A 5 mm cable has to pass from a pressure hull into a thruster pod beside it, without letting water into either or from one to the other. From the hull's outer surface as datum, a 16 mm bore runs inward through the 16.6 mm wall, opening to 17.6 mm over the last 3 mm, and outward through a 7.5 mm saddle; the pod's wall begins there, and its 14 mm bore is parallel from 10.2 to 14.0 mm. The part goes in from inside the hull and must come out that way with its cable; an M4 hole in the saddle meets the bore squarely 3.75 mm above the datum. Sea water at 1.51 MPa can reach the gap between hull and pod, and a flooded pod pushes the part inward with 300 N. Make 60 a year.

The part's walls are thin, so I turn it from 316 stainless bar. Sea water may stand round its middle, and there 316 can corrode in the crevices at O-rings and screw. So pack the gap and the screw's groove with silicone grease on assembly, draw the part once a year, and scrap it if a groove is pitted.

The 15.9 mm body fills hull and saddle, and a 13.9 mm stem enters the pod. A 13 x 2 mm O-ring seals the body in the hull's wall. An 11.2 x 1.8 mm ring, 2.1 mm from the tip, seals the stem. That ring is 14.8 mm across, so it passes the 16 mm bore untouched and meets only its own.

An M4 set screw enters a groove 4.2 mm wide and 11 mm across. The 1.5 mm wall left there sees 300 N over 45 mm², under 7 MPa. Slackening the screw frees the part inward.

The cable is potted in an 8 mm bore, 28 mm deep from the tip. It narrows to 5.5 mm, and water in the pod presses the potting onto that step. Within the potting the jackets are stripped and each core is bared and soldered solid, so that no water runs along inside the cable. An 18 mm flange ends the part inside the hull.

The model, in build123d:

```python
"""Short penetrator."""

from build123d import *

SLIP = 0.1  # play across a spigot, taken off the shaft
HULL_R = 112.5
POD_R = 45
BOW_POD_OFFSET = 165
FEED_R, FEED_L, FEED_FLANGE_R, FEED_FLANGE = 8, 20, 9, 3
FEED_ORING, FEED_ORING_AT, FEED_GROOVE = (13, 2), -8, 2.8
STEM_R, STEM_IN = 7, 6.7  # STEM_IN: how far it enters a pod's wall
STEM_ORING, STEM_ORING_FROM_TIP, STEM_GROOVE = (11.2, 1.8), 2.1, 2.4  # it passes the body's holes without touching them
LOCK_AT = 3.75
LOCK_R = 5.5
LOCK_W = 4.2
POT_R, POT_L, FEED_WAY_D = 4, 28, 5.5


def outline(*corners, plane=Plane.XZ):
    """A sketch through corners (u, v); (u, v, "C", size) is chamfered and (u, v, "R", size) rounded."""
    with BuildSketch(plane) as sketch:
        Polygon(*[corner[:2] for corner in corners], align=None)
        for u, v, *edge in corners:
            if edge:
                (chamfer if edge[0] == "C" else fillet)(sketch.vertices().sort_by_distance((u, v, 0))[0], edge[1])
    return sketch.sketch


def sleeve(r0, r1, z0, z1, mode=Mode.ADD):
    revolve(outline((r0, z0), (r1, z0), (r1, z1), (r0, z1)), Axis.Z, mode=mode)


def groove(r0, r1, middle, width):
    sleeve(r0, r1, middle - width / 2, middle + width / 2, Mode.SUBTRACT)


BOW_GAP = BOW_POD_OFFSET - HULL_R - POD_R
SHORT_TIP = BOW_GAP + STEM_IN
FEED_END = -FEED_L - FEED_FLANGE
shoulder = BOW_GAP
tip = SHORT_TIP

body, stem, lead = FEED_R - SLIP / 2, STEM_R - SLIP / 2, FEED_WAY_D / 2
with BuildPart() as feed:
    revolve(outline((lead, FEED_END), (FEED_FLANGE_R, FEED_END, "C", 0.5), (FEED_FLANGE_R, -FEED_L), (body, -FEED_L), (body, shoulder, "C", 0.5), (stem, shoulder),
                    (stem, tip, "C", 0.3), (POT_R, tip), (POT_R, tip - POT_L), (lead, tip - POT_L)), Axis.Z)
    groove(FEED_ORING[0] / 2, FEED_R, FEED_ORING_AT, FEED_GROOVE)
    groove(LOCK_R, FEED_R, LOCK_AT, LOCK_W)
    groove(STEM_ORING[0] / 2, STEM_R, tip - STEM_ORING_FROM_TIP, STEM_GROOVE)

result = feed.part
```
